- Front half of the air outlet in a drone's plastic canopy. Two voltage converters below it give off heat.
- The opening lies in a flat roof that falls 10° to the rear. Datum: its front edge, measured along the slope.
- It is 164 mm wide at the front and widens evenly to 212 mm at 250 mm; its corners have a 7.5 mm radius.
- A separate rear grille starts 127 mm back and should look continuous with this one.
- The canopy wall is 2.25 mm thick, and its outside must stay free of fixings.
- Over 90 mm of free height below.
- Only air and its own weight load it. Sun and rain. Water may pass: the canopy drains, and all under it is sealed in itself.
- Made for 60 craft a year.

A grille with sloping slats, hollow below and framed on three sides, would need a complicated mould. At 60 a year it is printed in PA12 powder instead, and painted to match the canopy and protect it from sunlight.

A 10 mm flange is bonded to the inside of the canopy, so nothing shows outside. Inside it, a rim 15 mm deep stiffens the frame and carries the ends of two slats, about 71 and 44 mm long in the direction of the slope. Each slat drops 8 mm towards its front edge, where a 5 mm gap lets the warm air out. On the sloping roof the slats then lie within 4° of level, and nothing leads rain off outside: all that falls on the grille runs in through the gaps, about 0.2 litres an hour through this half in rain of 10 mm an hour. Flange, rim and slats are all 2.5 mm thick.

The slats' edges are wavy. The rear end follows the same wave through the middle of a gap, so the joint with the rear grille crosses only the frame. Half of a 0.5 mm seam is left on this side.

The part in CadQuery (millimetres):

```python
"""Front louvre. Slats in a frame that is bonded under the vent; printed and painted, in two parts that meet in the third gap from the front.
Y points forward along the slope, and the opening's front edge lies at Y = -30.9. Z points up, square to the roof, from the canopy's inner face."""

import math
import cadquery as cq


def sin(angle):
    return math.sin(math.radians(angle))


def cos(angle):
    return math.cos(math.radians(angle))


def tan(angle):
    return math.tan(math.radians(angle))


CANOPY_WALL = 2.25
ROOF_END = (146, -332, 164)
TAIL_SLOPE = 10
VENT_LINES, VENT_W, VENT_R, VENT_WAVE = (-362, -437, -485, -530, -574, -608), (164, 212), 7.5, 3
LOUVRE_FLANGE, LOUVRE_WALL, LOUVRE_DEPTH, LOUVRE_FALL, LOUVRE_GAP, LOUVRE_SEAM = 10, 2.5, 15, 8, 5, 0.5


def vent_corners(grow=0):
    ends = [(VENT_W[0] / 2 + grow, VENT_LINES[0] + grow), (VENT_W[1] / 2 + grow, VENT_LINES[-1] - grow)]
    return [*[(-x, y) for x, y in ends], *ends[::-1]]


def on_slope(y):
    return (y - ROOF_END[1] - CANOPY_WALL * sin(TAIL_SLOPE)) / cos(TAIL_SLOPE)


def louvre_frame(grow, z=0):
    points = [(x, on_slope(y)) for x, y in vent_corners(grow)]
    sketch = cq.Sketch().polygon([*points, points[0]]).vertices().fillet(VENT_R + grow)
    return cq.Workplane("XY", origin=(0, 0, z)).placeSketch(sketch)


def slat_edge(y):
    """The points of a slat's wavy edge."""
    return [((VENT_W[1] / 2 + LOUVRE_FLANGE) * k / 4, y + VENT_WAVE * cos(120 * k)) for k in range(-4, 5)]


def under_slats(drop):
    """All that lies under the five slats, from so far beneath their upper faces."""
    rooms = []
    for front, rear in zip(map(on_slope, VENT_LINES), map(on_slope, VENT_LINES[1:])):
        chord = front - rear - LOUVRE_GAP
        sections = []
        for down in (0, LOUVRE_DEPTH):
            spread = (down + 2 * drop) * tan(4)
            plane = cq.Plane((0, rear, -LOUVRE_WALL - drop - down), (1, 0, 0), (0, LOUVRE_FALL / chord, 1))
            back, ahead = (slat_edge(y) for y in (-spread, chord + spread))
            section = cq.Workplane(plane).spline(back).lineTo(*ahead[-1]).spline(ahead[::-1]).close()
            sections.append(section.val())
        rooms.append(cq.Solid.makeLoft(sections))
    return cq.Workplane(obj=cq.Compound.makeCompound(rooms))


def louvre_ways():
    """The room over the slats, with the gaps between them."""
    return louvre_frame(0).extrude(-LOUVRE_DEPTH, taper=1).cut(under_slats(0))


way = 1

hollow = louvre_frame(0, -LOUVRE_DEPTH).extrude(LOUVRE_DEPTH, taper=1).intersect(under_slats(LOUVRE_WALL))

seam = slat_edge(on_slope(VENT_LINES[2]) - LOUVRE_GAP / 2 + way * LOUVRE_SEAM / 2)
part_room = (
    cq.Workplane("XY")
    .spline(seam)
    .lineTo(seam[-1][0], seam[-1][1] + way * 200)
    .lineTo(seam[0][0], seam[0][1] + way * 200)
    .close()
    .extrude(2 * LOUVRE_DEPTH, both=True)
)

panel = (
    louvre_frame(LOUVRE_FLANGE)
    .extrude(-LOUVRE_WALL)
    .union(louvre_frame(LOUVRE_WALL).extrude(-LOUVRE_DEPTH, taper=1))
    .cut(louvre_ways())
    .cut(hollow)
    .intersect(part_room)
)

result = panel
```
